- Guides the sliding cone of a belt pulley along a 39.96 mm post and turns torque into closing force. Depths are from the end face that stops on the hub.
- Motion: 22 mm away from the hub with 40° of twist, clockwise seen from the hub's flange.
- Four rollers, 12 × 5 mm, stand on the post at radius 22.6, 90° apart; depth 48.5 mm shut and 26.5 mm open. They stop the opening.
- To be housed: two bushes 40 × 44 × 12, two lip seals 40 × 47 × 4, two O-rings 50 × 2.5.
- Cone: 60 mm bore; conical seat from depth 2.9 mm at radius 30 to 5.4 mm at radius 50. Eight 5 mm rivets on an 85 mm circle, clamping to depth 9.8 mm.
- Spring seat: 54.4 mm bore, bearing at depth 10.4 mm with up to 670 N. Its tube reaches to depth 67.4 mm, and the O-rings seal in it.
- 50 N m; 2,500 N on half the cone, up to radius 100.
- Length at most 76 mm. Greased inside.
- 20,000 a year.

Rollers need hard flanks, while the flange must stay tough, so I use forged 16MnCr5 and case harden the tube. It is 54 mm outside and 74 mm long.

The bushes sit just inside the seals at each end. Their centres are 52 mm apart, which keeps the tipping reaction low.

The 12.3 mm slots follow a helix 36° off the axis, 0.3 mm wider than the rollers. They have about 1 mm to spare at the closed end, so the end face stops the sleeve there; at full opening all four rollers meet round slot ends. Eight rivet holes give two to each slot, and index the sleeve on the mill.

The flange grows from 4.4 mm at its edge to 6.9 mm at the register, where it bends most. The O-ring grooves lie beyond both ends of the slots. Both leave 3.2 mm over the bush seats; the upper one, next to the loaded flange, is the weak spot.

The part in CadQuery (millimetres):

```python
"""Cam sleeve; z = 0 is the end face that stops on the hub, and depths run toward -z."""

from math import hypot, radians
import cadquery as cq

WALL = 5.2
EDGE = 0.4
REGISTER_D, REGISTER_PLAY, ROOT_ROUND = 60, 0.04, 0.5  # the register centres the cone
TAPER_H = 2.5
TAPER_ROUND = 1.5
LIFT = 1.4
RIVET_HOLE_D = 5.2
MOVING_RIVETS, MOVING_RIVET_R = 8, 42.5  # two to each cam slot, so that their holes clock the sleeve on the mill
MID_Z, LAND_GAP = 108.5, 0.2  # from the post's free end to the sleeve's stop on the hub, as PIN_Z to the rollers; from the end face to the cone
FLANGE_T = 3
GUIDE_D = 40
LEAD_L = 1.8
LEAD_H = 0.6
PINS, STROKE, TWIST, PIN_Z = 4, 22, 40, 60
RISE = STROKE / TWIST  # mm a degree
ROLLER_D = 12
ROLLER_W = 5
ROLLER_PLAY = 0.1
CAM_R = GUIDE_D / 2 + ROLLER_PLAY + ROLLER_W / 2
SLOT_W, SLOT_TURN = 12.3, TWIST + 1  # helical, 36 degrees off the axis; the rollers meet its ends only when fully open
SLOT_RATE = hypot(radians(CAM_R), RISE)  # mm along the slot a degree
CLOSED_TURN = TWIST - SLOT_TURN / 2 - (SLOT_W - ROLLER_D) / 2 / SLOT_RATE  # from a closed pulley's pin to its slot's middle
SLOT_Z = PIN_Z + CLOSED_TURN * RISE - MID_Z
SLEEVE_D, SLEEVE_BORE_D, SLEEVE_L, SLEEVE_FLANGE_D = 54, 41, 74, 100
SLEEVE_FLANGE_T = FLANGE_T + LIFT  # one length of rivet serves both halves
SPRING_PAD_D, SPRING_PAD_H = 70, 0.6  # backs the flat of the spring seat, whose lip overhangs it
SLEEVE_FLANGE_Z = -LAND_GAP - WALL
SPRING_PAD_Z = SLEEVE_FLANGE_Z - SLEEVE_FLANGE_T - SPRING_PAD_H
SEAL_D = 47
SEAL_W = 4
SEAL_SUNK = 0.6
BUSH_D = 44
BUSH_L = 12
SEAL_DEPTH = SEAL_SUNK + SEAL_W
BUSH_DEPTH = SEAL_DEPTH + EDGE + BUSH_L
GROOVE_D = 50.4
GROOVE_W = 3.3
GROOVE_ZS = (-16.5, -60.5)
SEAT_ROUND = 1.4


def corners(*points):
    """A selector of the sketch's vertices at these (r, z) points."""
    nearest = [cq.selectors.NearestToPointSelector((r, z, 0)) for r, z in points]
    return sum(nearest[1:], nearest[0])


def cam_slot():
    """The room of one slot, rising from the x axis: flanks along the helix, and a round end at each limit."""
    depth = SLEEVE_D - GUIDE_D
    path = cq.Wire.makeHelix(360 * RISE, SLOT_TURN * RISE, CAM_R)
    start = cq.Plane(origin=(CAM_R, 0, 0), xDir=(1, 0, 0), normal=(0, radians(CAM_R), RISE))
    slot = cq.Workplane(start).rect(depth, SLOT_W).sweep(path, isFrenet=True)
    end = cq.Workplane("YZ", origin=(CAM_R - depth / 2, 0, 0)).circle(SLOT_W / 2).extrude(depth)
    for turn in (0, SLOT_TURN):
        slot = slot.union(end.rotate((0, 0, 0), (0, 0, 1), turn).translate((0, 0, turn * RISE)))
    return slot


bore, bush, seal, tube = SLEEVE_BORE_D / 2, BUSH_D / 2, SEAL_D / 2, SLEEVE_D / 2
register, flange, under = (REGISTER_D - REGISTER_PLAY) / 2, SLEEVE_FLANGE_D / 2, SLEEVE_FLANGE_Z - SLEEVE_FLANGE_T
upper = [(seal, 0), (seal, -SEAL_DEPTH), (bush, -SEAL_DEPTH), (bush, -BUSH_DEPTH), (bore, -BUSH_DEPTH)]
lower = [(r, -SLEEVE_L - z) for r, z in upper]
root, pad_root = (register, SLEEVE_FLANGE_Z + TAPER_H), (SPRING_PAD_D / 2, under)
outline = [*upper, *lower[::-1], (tube - LEAD_H, -SLEEVE_L), (tube, LEAD_L - SLEEVE_L), (tube, SPRING_PAD_Z),
           (SPRING_PAD_D / 2, SPRING_PAD_Z), pad_root, (flange, under), (flange, SLEEVE_FLANGE_Z), root, (register, 0)]
section = (
    cq.Sketch()
    .face(cq.Wire.makePolygon([cq.Vector(r, z, 0) for r, z in outline], close=True))
    .reset().vertices(corners((tube, SPRING_PAD_Z))).fillet(SEAT_ROUND)
    .reset().vertices(corners(root)).fillet(TAPER_ROUND)
    .reset().vertices(corners(pad_root, *upper[1::2], *lower[1::2])).fillet(ROOT_ROUND)
    .reset().vertices(corners(*upper[::2], *lower[::2], (register, 0), (flange, under))).chamfer(EDGE)
    .reset()
)
sleeve = cq.Workplane("XZ").placeSketch(section).revolve(360, (0, 0), (0, 1))

for z in GROOVE_ZS:
    groove = (
        cq.Workplane("XY", origin=(0, 0, z - GROOVE_W / 2))
        .circle(SLEEVE_D - GROOVE_D / 2)
        .circle(GROOVE_D / 2)
        .extrude(GROOVE_W)
        .edges(cq.selectors.RadiusNthSelector(0))
        .fillet(ROOT_ROUND)
    )
    sleeve = sleeve.cut(groove)

slot = cam_slot().translate((0, 0, SLOT_Z - RISE * SLOT_TURN / 2))
for i in range(PINS):
    sleeve = sleeve.cut(slot.rotate((0, 0, 0), (0, 0, 1), i * 360 / PINS - SLOT_TURN / 2))

result = (
    sleeve.copyWorkplane(cq.Workplane("XY"))
    .polarArray(MOVING_RIVET_R, 0, 360, MOVING_RIVETS)
    .hole(RIVET_HOLE_D)
)
```
